This part carries the end stops at the rear of an air slide. Take the datum on the body's deck, at the centre line, in the plane that faces the table; x runs away from the table.

The deck is flat to 17.3 mm on each side, then slopes to a step 0.9 mm lower. A slot 12.06 mm wide and 1.5 mm deep runs along its middle. Its floor has M2.5 threads at x = 3.5, y = ±3.8 and x = 9.6, y = ±4.4.

An M5 stop stud sits at y = 20.7, z = 7.7. The table's 6.3 mm bumper meets it 1.8 mm behind the datum plane, with 300 N along x. An M8 x 1 shock absorber must fit at y = -18.2, z = 7.7. The table stops 1 mm short of the plane, and tools may overhang at z = 14. One per slide makes 1,500 a year.

Stud and absorber sit near opposite edges, so the holder bridges the deck. Clamping friction, backed by a tongue in the slot, resists the off-centre blow's twist. It is milled from 6061-T6 bar and anodised.

It is 13 mm long. A 7.5 mm counterbore, 3.5 mm deep, takes in the bumper and leaves 9.5 mm of M5 thread. The M8 x 1 hole goes right through, with 0.8 mm of wall outside it.

The blow acts 7.7 mm above the deck and tips the holder about its outer edge. The inner screws, 9.5 mm from that edge, each take 300 × 7.7 × 9.5 / (2 × 9.5² + 2 × 3.4²) = 108 N, which M2.5 holds easily.

The tongue is 12 mm wide and stays 0.25 mm off the slot's floor, so the load sits on the deck. At the outer screws, the 2.7 mm holes would leave a 0.25 mm skin in the tongue's flanks; a 3 mm cross groove removes it.

The model, in CadQuery:

```python
"""Rear holder."""

import cadquery as cq

SIDES = (-1, 1)

BODY_H = 16
LIP_W = 44
SEAT_Z = 14.5
SMALL_BEVEL = (1.2, 1.2)
STOP_Z, STOPPER_Y, BUMPER_Y = 23.7, -18.2, 20.7
ADJUSTER_D = 5
HOLDER_L = 13
HOLDER_H = 12.5
HOLDER_Y = (-23, 25.5)
HOLDER_BEVEL, HOLDER_WAIST_Z, HOLDER_KNEE_Z, HOLDER_KNEE_R = 2.7, (4.5, 5.5), 2.5, 3.2
HOLDER_FOOT_Y, HOLDER_FOOT_Z, TONGUE_W = 18.5, -0.8, 12
TONGUE_RELIEF = 0.25  # the tongue only locates; the holder bears on the deck, whose width takes the adjuster's off-centre blow
TONGUE_Z = SEAT_Z - BODY_H + TONGUE_RELIEF
HOLDER_SCREWS = [(x, s * y) for x, y in ((3.5, 3.8), (9.6, 4.4)) for s in SIDES]
TONGUE_GROOVE_X, TONGUE_GROOVE_W = HOLDER_SCREWS[-1][0], 3  # across the tongue, so that the outer screw holes leave no skin in its flanks
# diameter, then diameter and depth of the counterbore; lead: chamfer at the mouth
HOLDER_SCREW_HOLE, HOLDER_SCREW_LEAD = (2.7, 4.8, 2.8), 0.2
ADJUSTER_HOLE, ADJUSTER_LEAD = (ADJUSTER_D, 7.5, 3.5), 0.1
ABSORBER_D = 8  # M8 x 1, for the optional shock absorber


def both_sides(half):
    """An outline from its right half, given from the bottom up."""
    return half + [(-y, z) for y, z in reversed(half)]


def holder_flanks():
    """The holder's outline from its left foot over the top to its right foot."""
    left, right = HOLDER_Y
    return [(-LIP_W / 2, HOLDER_FOOT_Z), (left, HOLDER_WAIST_Z[0]), (left, HOLDER_H - SMALL_BEVEL[1]), (left + SMALL_BEVEL[0], HOLDER_H),
            (right - HOLDER_BEVEL, HOLDER_H), (right, HOLDER_H - HOLDER_BEVEL), (right, HOLDER_WAIST_Z[1]),
            (LIP_W / 2, HOLDER_KNEE_Z), (LIP_W / 2, HOLDER_FOOT_Z)]


underside = [(HOLDER_FOOT_Y, HOLDER_FOOT_Z), (HOLDER_FOOT_Y, 0), (TONGUE_W / 2, 0), (TONGUE_W / 2, TONGUE_Z)]
groove = (
    cq.Workplane("XY", origin=(TONGUE_GROOVE_X, 0, TONGUE_Z))
    .box(TONGUE_GROOVE_W, TONGUE_W, -TONGUE_Z, centered=(True, True, False))
)
bridge = (
    cq.Workplane("YZ")
    .polyline(holder_flanks() + both_sides(underside))
    .close()
    .extrude(HOLDER_L)
    .edges("|X")
    .edges(cq.selectors.NearestToPointSelector((HOLDER_L / 2, LIP_W / 2, HOLDER_KNEE_Z)))
    .fillet(HOLDER_KNEE_R)
    .cut(groove)
)

# the face at x = 0, seen from outside: local x is z, local y is y
back = cq.Workplane("ZY")
bridge = (
    bridge.copyWorkplane(back)
    .pushPoints([(STOP_Z - BODY_H, BUMPER_Y)])
    .cboreHole(*ADJUSTER_HOLE)
    .faces("<X")
    .edges("%CIRCLE")
    .edges(cq.selectors.RadiusNthSelector(-1))
    .chamfer(ADJUSTER_LEAD)
)
bridge = (
    bridge.copyWorkplane(back)
    .pushPoints([(STOP_Z - BODY_H, STOPPER_Y)])
    .hole(ABSORBER_D)
)
bridge = (
    bridge.copyWorkplane(cq.Workplane("XY", origin=(0, 0, HOLDER_H)))
    .pushPoints(HOLDER_SCREWS)
    .cboreHole(*HOLDER_SCREW_HOLE)
    .faces(">Z")
    .edges("%CIRCLE")
    .chamfer(HOLDER_SCREW_LEAD)
)

result = bridge
```
